- Outer end of a fixed planet carrier inside an AGV wheel. It supports the planet pins and the outer wheel bearing.
- Datum: its joint face with the carrier; outward is positive.
- Carrier: a 74 mm pilot bore whose rim stands 1.8 mm past the joint face, and three M8 threads on a 61 mm circle, midway between the pins.
- Planet pins: three, 12 mm across, on a 54 mm circle, standing out 6 mm. Each carries up to 1.6 kN.
- Bearing: 85 x 110 x 13, from 0 to 13 mm. Its outer ring turns with the wheel; its inner ring stands still and must slide on at assembly.
- A cap leaves 96 mm of diameter up to 17.5 mm.
- Bearing load 5.3 kN with all the weight on this wheel. Greased. 600 a year.

This plate decides whether the two wheel bearings run in line, so its pilot and bearing seat are ground in one holding. It is turned from 42CrMo4 and drilled, and the pin holes are reamed.

The pilot is 73.98 mm across and 2 mm long. It is 0.2 mm longer than the carrier's rim is high, so the plate seats on its joint face and never on the rim. The bearing seat is 84.98 mm, a sliding fit for the ring that stands still, and no force goes through the balls at assembly. A 91 mm shoulder, 3 mm thick, keeps the bearing from moving outward.

The pin holes are 12.03 mm across and 8 mm deep, with 2 mm to spare at the end. The pins do not locate the plate; the pilot does that. Nor do they surely share their load with it: 1.6 kN at the middle of the 16 mm between carrier and plate bends a pin by about 0.003 mm at the plate, and its play there is 0.015 mm to each side. So the carrier must be reckoned to hold the pins alone. That puts 75 MPa of bending in a pin, which hardened steel bears easily; the plate only catches a pin that leans further.

Three M8 heads sink 8.5 mm, below the outer face, so the cap can sit 1.5 mm away. A 29 mm bore runs through the middle.

The part in FreeCAD (millimetres):

```python
"""Carrier plate. Its joint face, the brief's zero, lies at z = 88; outward is +Z."""

import math

import FreeCAD as App
import Part
from FreeCAD import Vector


def polar(radius, angle):
    return radius * math.cos(math.radians(angle)), radius * math.sin(math.radians(angle))


def circle_of(diameter, count, start=0):
    return [polar(diameter / 2, start + 360 * k / count) for k in range(count)]


EDGE = 0.5  # lead-in chamfer
POINT = 140  # drill point
CLEARANCE = {3: 3.4, 4: 4.5, 5: 5.5, 6: 6.6, 8: 9}
COUNTERBORE = {3: 6.5, 5: 9.5, 6: 11, 8: 14}
CHIP_ROOM = 2  # drilled below a blind thread or reamed seat
G6 = 0.02
HUB_M = 1
SUN_TEETH = 18
PLANET_TEETH = 36
PLANET_ANGLES = (90, 210, 330)
PLANETS = [polar(HUB_M * (SUN_TEETH + PLANET_TEETH) / 2, a) for a in PLANET_ANGLES]
WHEEL_BEARING = (85, 110, 13)
HUB_FACE = (72, 88)
OUTER_SEAT = HUB_FACE[1] + WHEEL_BEARING[2]
ABUTMENT = 91
PLATE_PILOT, PLATE_PILOT_H = 74, 2
PLANET_PIN = 12
PLANET_PIN_L = 30
PLANET_PIN_DEPTH = 8
PLATE_PIN_DEPTH = PLANET_PIN_L - PLANET_PIN_DEPTH - (HUB_FACE[1] - HUB_FACE[0])
PLATE_PIN_HOLE = PLATE_PIN_DEPTH + CHIP_ROOM
PLANET_PIN_FIT = 0.03  # tight in the carrier, free in its plate
PLATE_SCREWS = circle_of(61, 3, PLANET_ANGLES[0] + 60)
PLATE_SINK = 8.5
CARRIER_PLATE = ([(PLATE_PILOT - G6, HUB_FACE[1], HUB_FACE[1] + PLATE_PILOT_H, 0.3), (WHEEL_BEARING[0] - G6, HUB_FACE[1] + PLATE_PILOT_H, OUTER_SEAT),
                  (ABUTMENT, OUTER_SEAT, OUTER_SEAT + 3)], [(29, HUB_FACE[1], OUTER_SEAT + 3)])


def contour(steps, side):
    """Radius and height along stepped diameters (d, from, to, chamfer): side 1 outside, -1 in a bore."""
    points = []
    for k, (d, z0, z1, *given) in enumerate(steps):
        r, edge = d / 2, given[0] if given else EDGE
        first = edge and (k == 0 or side * (d - steps[k - 1][0]) > 0)
        last = edge and (k == len(steps) - 1 or side * (d - steps[k + 1][0]) > 0)
        points += [(r - side * edge, z0), (r, z0 + edge)] if first else [(r, z0)]
        points += [(r, z1 - edge), (r - side * edge, z1)] if last else [(r, z1)]
    return points


def revolved(points):
    """A closed outline of radius and height, revolved about Z."""
    corners = [Vector(r, 0, z) for r, z in points]
    section = Part.Face(Part.makePolygon(corners + corners[:1]))
    return section.revolve(Vector(0, 0, 0), Vector(0, 0, 1), 360)


def drilled(d, depth):
    """A blind hole with its drill point, down from the origin."""
    tip = d / 2 / math.tan(math.radians(POINT / 2))
    return revolved([(0, 0), (0, -depth - tip), (d / 2, -depth), (d / 2, 0)])


def bore(d, z0, z1, spots):
    """Plain cylinders from z0 to z1."""
    return [Part.makeCylinder(d / 2, abs(z1 - z0), Vector(x, y, min(z0, z1))) for x, y in spots]


def counterbored(size, top, bottom, sink, spots):
    """Holes for cap screws, with the heads sunk into the face at top."""
    return bore(CLEARANCE[size], top, bottom, spots) + bore(COUNTERBORE[size], top, top - sink, spots)


back = CARRIER_PLATE[0][-1][2]
outside, inside = CARRIER_PLATE
plate = revolved(contour(outside, 1) + contour(inside, -1)[::-1])

pin_hole = drilled(PLANET_PIN + PLANET_PIN_FIT, PLATE_PIN_HOLE)
upward = App.Rotation(Vector(1, 0, 0), 180)
holes = [pin_hole.transformed(App.Placement(Vector(x, y, HUB_FACE[1]), upward).toMatrix()) for x, y in PLANETS]
holes += counterbored(8, back, HUB_FACE[1], PLATE_SINK, PLATE_SCREWS)
for hole in holes:
    plate = plate.cut(hole)

result = plate
Part.show(result)
```
